- Closes the top and rear of a rack power unit whose tray has a floor, front and ends.
- Datum: x from the middle, y back from the front's face, z up from the underside; mm.
- Tray: outer faces at x=±222 and y=0. Its 12 wide top flanges lie at z=42.8 and stop at y=99.6. The floor is 1.2 thick, ends at y=102, and curves up into the ends over the last 2.2 of its width.
- Nine M3 threads in the flanges: y=6 at x=-205, -110, -15, 80, 210; y=31 and 84 at x=±215.
- Four M3 screws rise through the floor at y=95.5, x=±68.3 and ±205.
- An M4 earth stud points inward from the rear at x=175, z=22.
- Whole unit under 44.45 high, screw heads included. The supply board's underside is at z=8.
- Handling loads only; indoors, IP20.
- Quantity: 20,000 a year.

Only 1.65 mm is free above the flanges, and the screw heads must fit in it too. A 1.2 mm galvanised steel sheet brings the unit to 44.0 mm and is just thick enough to countersink. The sinks are 5.4 mm across and 0.85 mm deep, so the sheet keeps some straight wall under each head.

Top, back and a 12 mm lip are one folded piece from a progressive die. The lip lies on the floor and takes the four lower screws in tapped collars, 2.4 mm of wall in all, which rise to z=3.6 and stay well under the supply board.

The lip is 434.4 mm long, shorter than the top, to clear the curves at the floor's ends. The top's edges stop 1.7 mm inside the tray's faces. The earth stud clinches into a 4 mm hole in the back, on metal kept free of powder.

The model, in CadQuery:

```python
"""Cover."""

import cadquery as cq

WIDTH, DEPTH, HEIGHT = 444, 102, 44  # EIA-310 1U: passes between posts 450 apart
SHEET, BEND_R = 1.2, 1
FLANGE = 12
CORNER = 2.4  # the relief where two bends meet stays open
INSET = 1.7  # the cover's edge inside the walls
LIP_W = WIDTH - 4 * CORNER  # the cover's lip clears the floor's bends
THREAD = 3
COLLAR, MOUTH = 1.2, 0.35  # height of tapped collars, and the draw-in at their mouths
SINK_D = 5.4
SINK_HOLE = 3.7
TOP_SCREWS = [(-205 + 95 * i, 6) for i in range(4)] + [(210, 6)] + [(x, y) for x in (-215, 215) for y in (31, 84)]
FLOOR_SCREWS = [(-205 + i * 410 / 3, 95.5) for i in range(4)]
STUD_D = 4
COVER_STUD_AT = (175, 22)

# back and lip
cover = (
    cq.Workplane("YZ")
    .polyline(
        [
            (INSET, HEIGHT),
            (DEPTH, HEIGHT),
            (DEPTH, SHEET),
            (DEPTH - FLANGE, SHEET),
            (DEPTH - FLANGE, 2 * SHEET),
            (DEPTH - SHEET, 2 * SHEET),
            (DEPTH - SHEET, HEIGHT - SHEET),
            (INSET, HEIGHT - SHEET),
        ]
    )
    .close()
    .extrude(WIDTH / 2 - INSET, both=True)
)
# bends, inside and outside
cover = cover.edges("|X").edges(">>Y[-2]").fillet(BEND_R)
cover = cover.edges("|X").edges(">>Y").fillet(BEND_R + SHEET)

# corner reliefs
cover = (
    cover.copyWorkplane(cq.Workplane("XY", origin=(0, DEPTH, SHEET)))
    .pushPoints([(-WIDTH / 2, 0), (WIDTH / 2, 0)])
    .rect(WIDTH - LIP_W, 2 * FLANGE)
    .cutBlind(CORNER)
)

# countersunk holes in the top
cover = (
    cover.copyWorkplane(cq.Workplane("XY", origin=(0, 0, HEIGHT)))
    .pushPoints(TOP_SCREWS)
    .cskHole(SINK_HOLE, SINK_D, 90, depth=SHEET)
)

# tapped collars in the lip, bored from below
cover = (
    cover.copyWorkplane(cq.Workplane("XY", origin=(0, 0, 2 * SHEET)))
    .pushPoints(FLOOR_SCREWS)
    .circle((THREAD + SHEET) / 2)
    .extrude(COLLAR)
)
underside = cq.Plane(origin=(0, 0, SHEET), xDir=(1, 0, 0), normal=(0, 0, -1))
cover = (
    cover.copyWorkplane(cq.Workplane(underside))
    .pushPoints([(x, -y) for x, y in FLOOR_SCREWS])
    .cskHole(THREAD, THREAD + 2 * MOUTH, 90, depth=SHEET + COLLAR)
)

# stud hole in the back
cover = (
    cover.copyWorkplane(cq.Workplane("XZ", origin=(0, DEPTH, 0)))
    .pushPoints([COVER_STUD_AT])
    .circle(STUD_D / 2)
    .cutBlind(SHEET)
)

result = cover
```
